One small screw keeps the sliding, swivelling head of a glass cutter on its stem. Users take it out at home to change the head. Distances are measured out from the stem's axis.

- Head: zinc, with an M2 × 0.4 thread from 2.25 to 6.0 mm, a 2.4 mm relief to 6.5 mm, then a counterbore 3.8 mm across, open at 7.9 mm. Nothing may stand out of it.
- Stem: 4.42 mm barrel with a notch 2.6 mm wide and its floor at 1.0 mm. The screw's end rides in the notch without touching the floor, and the head must swing at least 15° each way before it meets a side wall.
- Load: 2.7 N from the return spring at rest, and about 15 N sideways at the end of the swing.
- Oil and glass dust.
- 200,000 a year, driven by a common small screwdriver.

At this quantity a plain steel screw is cold headed and its thread rolled, with no chips. Zinc plating protects it.

It is 5 mm long under the head, so its end stops 1.5 mm from the axis: 0.7 mm into the barrel and 0.5 mm off the notch's floor, which takes up length tolerance. The last 1 mm is a plain point 1.4 mm across. That is below the M2 thread's root, so it passes the tapped hole and slides smoothly on the notch. In a 2.6 mm notch it allows 17.6° each way.

With 15 N acting about 1 mm from the last supporting thread, the point sees some 55 MPa.

The head, 3.5 mm across and 1.3 mm high, sits 0.1 mm below the surface, with its rim rounded at 0.5 mm. A cross recess 2 mm long and 0.8 mm deep takes the screwdriver.

The model, in FreeCAD:

```python
"""Head screw. Z = 0 is the underside of its head, 6.5 mm from the stem's axis; +Z points outward."""

import FreeCAD as App
import Part
from FreeCAD import Vector

SCREW_D = 2
SCREW_L = 5
DOG_D = 1.4
DOG_L = 1
SCREW_HEAD_D, SCREW_HEAD_H, SCREW_HEAD_R = 3.5, 1.3, 0.5
CROSS_L, CROSS_W, CROSS_DEPTH = 2, 0.5, 0.8

head = Part.makeCylinder(SCREW_HEAD_D / 2, SCREW_HEAD_H)
top_edges = [e for e in head.Edges if e.BoundBox.ZMin > SCREW_HEAD_H / 2]
head = head.makeFillet(SCREW_HEAD_R, top_edges)

shank_l = SCREW_L - DOG_L
shank = Part.makeCylinder(SCREW_D / 2, shank_l, Vector(0, 0, -shank_l))
end_edges = [e for e in shank.Edges if e.BoundBox.ZMax < -shank_l / 2]
shank = shank.makeChamfer((SCREW_D - DOG_D) / 2, end_edges)

dog = Part.makeCylinder(DOG_D / 2, SCREW_L, Vector(0, 0, -SCREW_L))

slot = Part.makeBox(
    CROSS_L,
    CROSS_W,
    CROSS_DEPTH,
    Vector(-CROSS_L / 2, -CROSS_W / 2, SCREW_HEAD_H - CROSS_DEPTH),
)
cross = slot.fuse(slot.rotated(Vector(0, 0, 0), Vector(0, 0, 1), 90)).removeSplitter()

result = head.fuse(shank).fuse(dog).cut(cross).removeSplitter()
Part.show(result)
```
